The right wrist of a humanoid bends about two crossed axes, 85 mm apart, and this part joins their drives. The datum is the middle of the pitch axis, with x toward the robot's left, y back and z up, arm hanging.

Pitch drive: its output faces outward at x = -32.5, 28 mm across, with four M3 threads on 19 mm. The forearm's plate ends at x = -30. Roll drive: its axis is along y at z = -85. Its housing, 46 mm across, has its mounting face at y = 18 and extends forward; a centring rim of 33 mm stands 2 mm proud of that face, with four M3 threads on 40 mm. Its output, 28 mm across, looks back, and the hand's hub starts at y = 25. A lead of 2.5 mm comes through the pitch drive's shaft, and then through a nylon bush glued into this part from outside: 8.8 mm across, with a rim of 12.8 mm that stands 1.2 mm high. Both joints move 40 degrees each way, and either drive can peak at 11 N m. The hand holds its load 120 mm below the roll axis. We build ten a year.

The two mounting faces stand at right angles and 85 mm apart, and both must be true to their axes. I mill the link from one block of 7075 in four set-ups and anodise it.

One plate, 6 mm thick, hangs outside the forearm from x = -31 to -37. It takes the pitch output in a 1.5 mm recess. The other, also 6 mm, lies from y = 18 to 24 and forms a ring of 24 mm radius round the roll drive. That leaves 1 mm to the forearm and 1 mm to the hand's hub. All screw heads are sunk 3.2 mm, so none stands into these gaps or out of the wrist. Outside, only the bush's rim and the lead stand proud.

The recess for the roll drive's centring rim is 2.3 mm deep. At 2 mm, just the rim's height, the rim could touch bottom before the mounting face seats; so 0.3 mm stays free under it.

A side load on the hand bends the hanging plate across its thin side. At the roll drive's peak that load is 11,000 / 120 = 92 N, and where the plate meets the hub, 18 mm below the pitch axis, its lever is 120 + 85 − 18 = 187 mm. About 35 mm wide there, the plate sees 92 × 187 / (35 × 6² / 6) = 82 MPa. 7075-T6 yields at about 500 MPa, so 6 mm is ample. The lead passes through a 9 mm bore in the hub, which the bush lines.

The part in OpenSCAD (millimetres):

```openscad
// Wrist link right.

$fn = 96;
eps = 0.01;

WRIST = 85;  // pitch axis to roll axis
CLEAR = 3.4;
SUNK = 6.2;  // counterbores
SLIP = 0.04;
LEAD_IN = 0.4;

// The drive's two faces, by which it is bolted between two links
plate = 6;  // thickness of the links' plates
pilot = 33;
opening = 30;
mount_circle = 40;
output = 28;
output_circle = 19;
screw = 3;
count = 4;
way = 8;  // cable bore

PILOT_HEIGHT = 2;
PILOT_ROOM = 0.3;  // stays free under the centring rim, so that the mounting face seats first
RUNNING_GAP = 1;  // between the plates of two links
HUB_RECESS = 1.5;
FOREARM_FACE = 24;
WRIST_FACE = 18;

inner = FOREARM_FACE + plate + RUNNING_GAP;
outer = inner + plate;
front = WRIST_FACE;
back = front + plate;

// Even places on a circle; they straddle the x axis.
module circle_of(diameter, count) {
    for (k = [0 : count - 1])
        rotate([0, 0, (k + 0.5) * 360 / count])
            translate([diameter / 2, 0, 0])
                children();
}

// Through a plate that stands on z = 0.
module through(d) {
    translate([0, 0, -eps])
        cylinder(d = d, h = plate + 2 * eps);
}

// A screw's hole, with its head sunk in the plate's upper face.
module screw_hole() {
    through(CLEAR);
    translate([0, 0, plate - screw - 0.2])
        cylinder(d = SUNK, h = screw + 0.2 + eps);
}

// A seat with its lead-in, in the plate's lower face.
module recess(d, depth) {
    translate([0, 0, -eps]) {
        cylinder(d = d, h = depth + eps);
        cylinder(r1 = d / 2 + LEAD_IN + eps, r2 = d / 2, h = LEAD_IN + eps);
    }
}

// The ring that carries a drive's housing, which is centred by the rim on its mounting face.
module drive_seat() {
    recess(pilot, PILOT_HEIGHT + PILOT_ROOM);
    through(opening);
    circle_of(mount_circle, count) screw_hole();
}

// The hub that a drive's output turns: pilot, screws and cable bore.
module drive_hub() {
    recess(output + SLIP, HUB_RECESS);
    through(way + 1);
    circle_of(output_circle, count) screw_hole();
}

// Drawn in y and z.
module hub_outline() {
    hull() {
        circle(r = 18);
        translate([2, -WRIST - 2]) circle(r = 4);
        polygon([[2, -WRIST - 6], [back, -WRIST - 6], [back, -WRIST + 24]]);
    }
}

// Drawn in x and z.
module seat_outline() {
    hull() {
        translate([0, -WRIST]) circle(r = 24);
        polygon([[0, -WRIST], [inner, -WRIST - 6], [inner, -WRIST + 24]]);
    }
    translate([inner - eps, -WRIST - 6])
        square([outer - inner + eps, 30]);
}

module wrist_link_left() {
    difference() {
        union() {
            translate([inner, 0, 0])
                rotate([90, 0, 90])
                    linear_extrude(plate) hub_outline();
            translate([0, back, 0])
                rotate([90, 0, 0])
                    linear_extrude(plate) seat_outline();
        }
        translate([inner, 0, 0])
            rotate([0, 90, 0])
                drive_hub();
        translate([0, front, -WRIST])
            rotate([-90, 0, 0])
                drive_seat();
    }
}

mirror([1, 0, 0]) wrist_link_left();
```
